Each arm of a small quadcopter carries a motor speed controller on its upper face. This piece fixes it there.

- The controller is a sleeved block 21 mm long, 12.4 mm wide and 4.2 mm high, and weighs 3.1 g. Its sleeve is thin, smooth plastic and slightly uneven below.
- The arm is a flat printed face 23 mm wide, with fine ridges.
- No screw or clamp may press on the sleeve.
- A crash loads the controller with 0.9 N along the arm.
- Nothing may show beyond the controller's edge, where it would gather grass and dust.
- A school workshop must be able to take the controller off and fit another.
- Four go in each craft: 400 a year.

Two uneven faces have to be joined without pressure, so I use double-sided foam tape. At 1 mm thick it fills the printed ridges and the bumps in the sleeve, which a thin film would bridge.

The pad is 20 x 11 mm. That keeps it at least 0.5 mm inside the controller all round, so no adhesive is exposed even if it is laid slightly off. The area is about 220 mm², and 0.9 N over it is only 0.004 MPa, far below what foam tape holds.

The corners are rounded to 1 mm, because square ones lift first. It is cut from the sheet by laser, which needs no tool for a plain outline like this. To change a controller, the workshop peels it off and puts down a new pad.

The model, in FreeCAD:

```python
"""Controller tape."""

import FreeCAD as App
import Part
from FreeCAD import Vector

ESC_W = 12
ESC_COVER_L = 21
TAPE_T = 1
width = ESC_COVER_L - 1
length = ESC_W - 1
thickness = TAPE_T

pad = Part.makeBox(width, length, thickness, Vector(-width / 2, -length / 2, 0))
corners = [
    e for e in pad.Edges
    if abs(e.Vertexes[0].Z - e.Vertexes[-1].Z) > thickness / 2
]
pad = pad.makeFillet(1, corners)

result = pad
Part.show(result)
```
